In an adjustable relief valve, this piece passes the adjusting screw's push to the spring and keeps oil away from the screw. Zero is the spring's outer end, positive toward the screw, with the valve as set.

It slides in a 12 mm bore, 1.5 mm inward and 2.5 mm outward. The bore ends at 6.5 in a web 1.5 mm thick with a 3.7 mm hole, and the screw's flat tip waits beyond it at 9.5. The spring is 11.5 mm outside and 6.9 inside. Within it, the poppet's 6 mm stem ends at -13 and must be stopped after 2.5 mm of lift.

The seal is a 9.5 × 1.5 O-ring. The spring pushes with up to 420 N, and return oil at 25 bar adds 280 N. If someone takes the screw out, nothing may escape. We build 3,000 a year.

Three jobs in line make one turned piece, in free-cutting steel 11SMnPb30. It slides only while someone adjusts the valve, so it needs no hardening.

The disc is 11.9 mm across and 4 mm thick, so it meets the web after exactly 2.5 mm outward. It cannot pass the web's hole, and therefore stays in and seals with the screw removed. Its groove is 9.6 mm at the bottom; that leaves 1.2 mm for the 1.5 mm cord, a squeeze of 20%.

Toward the screw, a 3.5 mm rod passes through the web and ends at 9.5. It carries 700 N / 9.6 mm² = 73 MPa.

Toward the poppet, a 6 mm pilot centres the spring and ends at -10.5. The stem meets it after 2.5 mm, which limits the lift without a further part.

The model, in OpenSCAD:

```openscad
// Spring guide.

$fn = 96;

RELIEF_SPRING = [2.3, 11.5, 5.5, 26.8, 23];  // 253 N on the 5 mm seat: it opens at 130 bar, and takes about 150 at 45 L/min
TUBE_D = 16;
SPRING_BORE = 12;
PLAY = 0.1;
STEM_D = 6;
STEM_L = 10;
RELIEF_LIFT = 2.5;  // until the stem meets the guide: 1 at the highest setting, so the spring never goes solid
PILOT_L = RELIEF_SPRING[4] - STEM_L - RELIEF_LIFT;
GUIDE_L = 4;
PUSHER_D = 3.5;
PUSHER_END = 9.5;
RING_GROOVE_D = 9.6;
RING_GROOVE_W = 2;

GUIDE_GROOVE = [(GUIDE_L - RING_GROOVE_W) / 2, (GUIDE_L + RING_GROOVE_W) / 2];

module ring_groove(start, end) {
    translate([0, 0, start])
        linear_extrude(end - start)
            difference() {
                circle(d = TUBE_D);
                circle(d = RING_GROOVE_D);
            }
}

GUIDE_R = (SPRING_BORE - PLAY) / 2;
GUIDE_FRONT = [
    [STEM_D / 2 - 1, -PILOT_L],
    [STEM_D / 2, 1 - PILOT_L],
    [STEM_D / 2, 0],
    [GUIDE_R, 0],
];
GUIDE_BACK = [
    [GUIDE_R, GUIDE_L - 0.3],
    [GUIDE_R - 0.3, GUIDE_L],
    [PUSHER_D / 2, GUIDE_L],
    [PUSHER_D / 2, PUSHER_END - 0.3],
    [PUSHER_D / 2 - 0.3, PUSHER_END],
];

module guide() {
    difference() {
        rotate_extrude()
            polygon(concat([[0, -PILOT_L]], GUIDE_FRONT, GUIDE_BACK, [[0, PUSHER_END]]));
        ring_groove(GUIDE_GROOVE[0], GUIDE_GROOVE[1]);
    }
}

guide();
```
